Two driven wheels throw a table tennis ball between them, and you're designing the tyre. The axles are parallel, 88 mm apart, with the ball's path midway; both wheels are the same. Balls measure 40 to 40.6 mm and weigh 2.7 g, and we want at least 12 m/s.

The nylon hub has a rim 30 mm in diameter and 10 wide. Round its middle runs a rib 3 high and 2 wide, with twelve 1.8 mm holes through it. The wheel runs in a slot 14 wide. It sits on a bare 2 mm motor shaft, so keep the push on the ball to about 15 N. The motor can reach 15,300 rpm. With two in each launcher we need 20,000 a year.

The ball has to be gripped hard enough to speed up within about 20 mm of travel, yet gently enough for a 2 mm shaft. That asks for a thick, soft tyre: fine-celled polyurethane sponge of 300 g a litre.

At 50 mm across, two tyres leave a gap of 38, so a ball presses 1 to 1.3 mm into each. That is 10 to 13 per cent of the 10 mm of sponge, and up to 19 over the rib, where it is 7 thick. I expect about 10 N from it. A thin tyre would make the force jump with every small difference between balls.

The sponge is moulded onto the hub. It flows round the rib and through its twelve holes, so it is keyed and doesn't hang on adhesion alone. At full speed the spin pulls it with roughly 0.3 MPa, which calls for a burst test. It is as wide as the rim, 2 mm clear of the slot on each side, with edges rounded by 0.8.

The model, in build123d:

```python
"""Tyre. Fine-celled polyurethane sponge, 300 g a litre."""

import math
from build123d import *

CUT = Mode.SUBTRACT


def sin(angle):
    return math.sin(math.radians(angle))


def cos(angle):
    return math.cos(math.radians(angle))


def tan(angle):
    return math.tan(math.radians(angle))


WHEEL_D = 50
WHEEL_W = 10
RIM_R = 15
INSERT_D = 10
INSERT_Z = (-3, 4.3, 9.3)


def across(axis, at):
    """The sketch plane across an axis. Its coordinates are (y, z) across x, (x, z) across y and (x, y) across z."""
    return {"x": Plane.YZ.offset(at), "y": Plane.XZ.offset(-at), "z": Plane.XY.offset(at)}[axis]


def flipped(corners, su=1, sv=1):
    return [(su * c[0], sv * c[1], *c[2:]) for c in corners]


def outline(corners, grow=0.0):
    """A sketch through corners (u, v) or (u, v, radius), grown all round."""
    points = [Vector(c[0], c[1]) for c in corners]
    hand = math.copysign(1, sum(a.cross(b).Z for a, b in zip(points, points[1:] + points[:1])))
    bends, edges = [], []
    for k, corner in enumerate(corners):
        into, out = (points[k] - points[k - 1]).normalized(), (points[(k + 1) % len(points)] - points[k]).normalized()
        tip = points[k] + Vector(into.Y + out.Y, -into.X - out.X) * (hand * grow / (1 + into.dot(out)))
        if len(corner) > 2 and corner[2]:
            r = max(corner[2] + grow * math.copysign(1, into.cross(out).Z * hand), 0.3)
            half = math.acos(into.dot(out)) / 2
            bends.append((tip - into * r * math.tan(half), tip + (out - into).normalized() * r * (1 / math.cos(half) - 1), tip + out * r * math.tan(half)))
        else:
            bends.append((tip,))
    for bend, following in zip(bends, bends[1:] + bends[:1]):
        if len(bend) == 3:
            edges.append(Edge.make_three_point_arc(*bend))
        if (following[0] - bend[-1]).length > 1e-5:
            edges.append(Edge.make_line(bend[-1], following[0]))
    return Face(Wire(edges))


def pins(axis, spots, d, start, end, draft=0.0, mode=Mode.ADD):
    """Round bosses or pins of diameter d at start; a positive draft narrows them toward end."""
    way = across(axis, end).origin - across(axis, start).origin
    seats = [Plane(across(axis, start).from_local_coords(spot), z_dir=way) for spot in spots]
    tip = d / 2 - way.length * tan(draft)
    add([Solid.make_cone(d / 2, tip, way.length, seat) if draft else Solid.make_cylinder(d / 2, way.length, seat) for seat in seats], mode=mode)


def holes(axis, spots, d, start, end, draft=0.0):
    pins(axis, spots, d, start, end, draft, CUT)


def turned(profile, axis="z", mode=Mode.ADD, arc=360):
    """Revolves a profile of (radius, place along the axis) about y or z."""
    revolve((Plane.XZ if axis == "z" else Plane.XY) * outline(profile), Axis.Z if axis == "z" else Axis.Y, arc, mode=mode)


def polar(r, angle):
    return (r * cos(angle), r * sin(angle))


def hub_body():
    """A sleeve round the insert, a disc, and a rim with a rib that the tyre is keyed through."""
    (end, shoulder, _), half, sleeve = INSERT_Z, WHEEL_W / 2, INSERT_D / 2
    rim = [(sleeve + 0.1, 1), (RIM_R - 1.8, 1), (RIM_R - 1.7, half), (RIM_R - 0.05, half), (RIM_R, 1), (RIM_R + 3, 1)]
    with BuildPart() as part:
        turned([(0, shoulder), (sleeve, shoulder), *rim, *flipped(rim, 1, -1)[::-1], (sleeve + 0.05, end + 0.6), (0, end + 0.6)])
        holes("z", [polar(RIM_R + 1.3, 30 * k) for k in range(12)], 1.8, -1, 1)
    return part.part


half, r, hub = WHEEL_W / 2, WHEEL_D / 2, hub_body()
with BuildPart() as part:
    turned([(RIM_R - 0.5, -half), (r - 0.1, -half, 0.8), (r, 0), (r - 0.1, half, 0.8), (RIM_R - 0.5, half)])
    add(hub, mode=CUT)

result = part.part
```
